- Base of a turning, lifted tote fork: everything on the fork stands on it.
- Datum: turn axis; x across, y toward the closed end; z from the ring gear's top, on which the part lies.
- Gear and bearing: eight M6 screws from above on a 230 mm circle.
- Side walls, 8 mm thick, centred at x ±281, y −330 to 328, fixed by M5 screws from below.
- Arm reducer: four M5 on a 32 mm square about y 305.
- A slip ring's rotor is held under the middle by two M4 screws from above, at x ±25; its stator stands on the lift. Its 26 mm head stands 9 mm up; its cables run to x 70 to 84, y 285, and rise there behind the floor.
- A sheet floor lies flat on top, back to y 272. Its four M4 studs pass through at x ±175, y −300 and 215, to nuts below.
- Depth camera: hangs below on two M3 screws from above, at x ±30, y −348.
- Load sensor: stands on top, held by two M3 screws at x −73 and −47, y 288.
- A 10 mm stop pin, 152 mm from the axis and 75° from x toward y, is pushed with 1,050 N at z −11.
- Nothing may pass a 453 mm radius.
- Load: 40 kg tote, plus arms. Every kilogram is lifted.
- 300 a year.

One flat plate can carry all these neighbours, so I laser-cut it from 6061-T6 and drill it. Steel would weigh nearly three times as much on every lift.

The slip ring's head and the stop pin set the thickness. The head stands 9 mm up and has to stay under the floor, so 8 mm would be too thin. The pin, pushed 16 mm from the middle of a 10 mm plate, presses its hole with up to about 112 MPa. In a 6 mm plate that would be about 263 MPa, close to the alloy's yield. The pin's hole is reamed to 9.97 mm, so it grips.

The outline is 584 mm wide and 697 mm long, with cut corners that keep inside the turning circle. Four large openings beside the ring and at the mouth save about 2.3 kg where little load passes.

A 28 mm slot takes the slip ring's head and leads on to the arm drive, so the cables lie within the plate's thickness, under the floor. The ring's screws are countersunk for the same reason: the sheet floor lies flat over them. Walls and reducer are screwed from below.

The part in build123d (millimetres):

```python
"""Fork plate. The cables from the slip ring lie in its slots, under the floor"""

import math
from build123d import *

PITCH = {3: 0.5, 4: 0.7, 5: 0.8, 6: 1, 8: 1.25, 10: 1.5, 12: 1.75}
CLEAR = {3: 3.4, 4: 4.5, 5: 5.5, 6: 6.6, 8: 9, 10: 11, 12: 13.5}
DOWEL_SEAT = 9.97  # reamed for a 10 m6 dowel
SIDES = {"left": -1, "right": 1}
UP = (0, 0, 1)
DOWN = (0, 0, -1)
CUT = Mode.SUBTRACT
RING_PCD = (180, 230)
SMALL_BOX = (62, 73, 60, 48)
TURN_PIN_R = 152
TURN_PIN_AT = 75
SLIP_ROTOR_HOLES = 50
FORK_PLATE_Z = (252, 262)
WALL_X = (277, 285)
WALL_Y = (-330, 328)
WALL_SCREWS_Y = (-290, -100, 90, 270)
FLOOR_STUDS = [(x, y) for x in (-175, 175) for y in (-300, 215)]
CAMERA_Y = -348
CAMERA_HOLES = 60
LOAD_SENSOR_AT = (-60, 288)
ARM_SHAFT_AT = (305, 293)


def rad(degrees):
    return math.radians(degrees)


def polar(r, degrees):
    return r * math.cos(rad(degrees)), r * math.sin(rad(degrees))


def circle_of(pcd, count, start=0):
    return [polar(pcd / 2, start + 360 * k / count) for k in range(count)]


def square_of(a, b=None, about=(0, 0)):
    return [(about[0] + i * a / 2, about[1] + j * (b or a) / 2) for i, j in ((-1, -1), (1, -1), (1, 1), (-1, 1))]


def pair_of(pitch, about=(0, 0)):
    return [(about[0] + i * pitch / 2, about[1]) for i in (-1, 1)]


def level(spots, z):
    return [(x, y, z) for x, y in spots]


def aim(at, way, x=None):
    """The place at a point whose z points that way."""
    return Plane(origin=at, z_dir=way, x_dir=x).location


def patch(x, y, r=0, mode=Mode.ADD):
    """A rectangle between two pairs of limits, with corners of radius r."""
    with Locations((sum(x) / 2, sum(y) / 2)):
        size = abs(x[1] - x[0]), abs(y[1] - y[0])
        RectangleRounded(*size, r, mode=mode) if r else Rectangle(*size, mode=mode)


def outline(points, r=0):
    """A face through corner points; a corner's third number, or else r, is its radius."""
    face = Face(Wire.make_polygon([(p[0], p[1], 0) for p in points]))
    for p in points:
        if radius := p[2] if len(p) > 2 else r:
            face = face.fillet_2d(radius, [min(face.vertices(), key=lambda v: math.hypot(v.X - p[0], v.Y - p[1]))])
    return face if face.normal_at().Z > 0 else -face


def rods(d, spots, way, length, mode=Mode.ADD):
    with Locations(*[aim(p, way) for p in spots]):
        Cylinder(d / 2, length, align=(Align.CENTER, Align.CENTER, Align.MIN), mode=mode)


def drill(d, spots, way, depth):
    rods(d, spots, way, depth, CUT)


def tap(m, spots, way, depth, blind=False):
    """Tapped holes; a blind one is drilled three pitches deeper than its thread."""
    drill(m, spots, way, depth)
    if blind:
        drill(round(m - PITCH[m] + 0.01, 1), spots, way, depth + 3 * PITCH[m])


def countersink(m, spots, way, depth):
    """Clearance holes for ISO 10642 screws."""
    drill(CLEAR[m], spots, way, depth)
    with Locations(*[aim(p, way) for p in spots]):
        Cone(1.12 * m, 0.5 * m, 0.62 * m, align=(Align.CENTER, Align.CENTER, Align.MIN), mode=CUT)


def round_two(a, ra, b, rb):
    """The face that a taut band encloses round two circles."""
    ahead, lean = math.degrees(math.atan2(b[1] - a[1], b[0] - a[0])), math.degrees(math.acos((ra - rb) / math.dist(a, b)))
    on_a = [Vector(*a) + Vector(*polar(ra, ahead + k)) for k in (lean, 180, -lean)]
    on_b = [Vector(*b) + Vector(*polar(rb, ahead + k)) for k in (-lean, 0, lean)]
    return Face(Wire([Edge.make_three_point_arc(*on_a), Edge.make_line(on_a[2], on_b[0]), Edge.make_three_point_arc(*on_b), Edge.make_line(on_b[2], on_a[0])]))


def arm_reducer_holes():
    return square_of(SMALL_BOX[3] - 16, about=(0, ARM_SHAFT_AT[0]))


def wall_screws(side):
    return [(side * sum(WALL_X) / 2, y) for y in WALL_SCREWS_Y]


t, half = FORK_PLATE_Z[1] - FORK_PLATE_Z[0], WALL_X[1] + 7
with BuildPart() as part:
    with BuildSketch():
        add(outline([(half, WALL_Y[0] + 5), (half, WALL_Y[1] - 8), (half - 16, 337), (16 - half, 337), (-half, WALL_Y[1] - 8), (-half, WALL_Y[0] + 5), (35 - half, -360), (half - 35, -360)]))
        add(round_two((0, 0), 14, (0, 170), 14), mode=CUT)
        add(outline([(-14, 150), (14, 150), (100, 225), (100, 318), (55, 318), (55, 250), (-14, 200)], 8), mode=CUT)
        for s in SIDES.values():
            patch((s * 25, s * 145), (-290, -175), 20, CUT)
            patch((s * 180, s * 250), (-255, 170), 20, CUT)
    extrude(amount=t)
    countersink(6, level(circle_of(RING_PCD[1], 8, 22.5), t), DOWN, t)
    drill(CLEAR[5], level(wall_screws(-1) + wall_screws(1) + arm_reducer_holes(), 0), UP, t)
    drill(CLEAR[4], level(FLOOR_STUDS, 0), UP, t)
    countersink(3, level(pair_of(CAMERA_HOLES, (0, CAMERA_Y)), t), DOWN, t)
    countersink(4, level(pair_of(SLIP_ROTOR_HOLES), t), DOWN, t)
    tap(3, level(pair_of(26, LOAD_SENSOR_AT), 0), UP, t)
    drill(DOWEL_SEAT, level([polar(TURN_PIN_R, TURN_PIN_AT)], 0), UP, t)

result = part.part
```
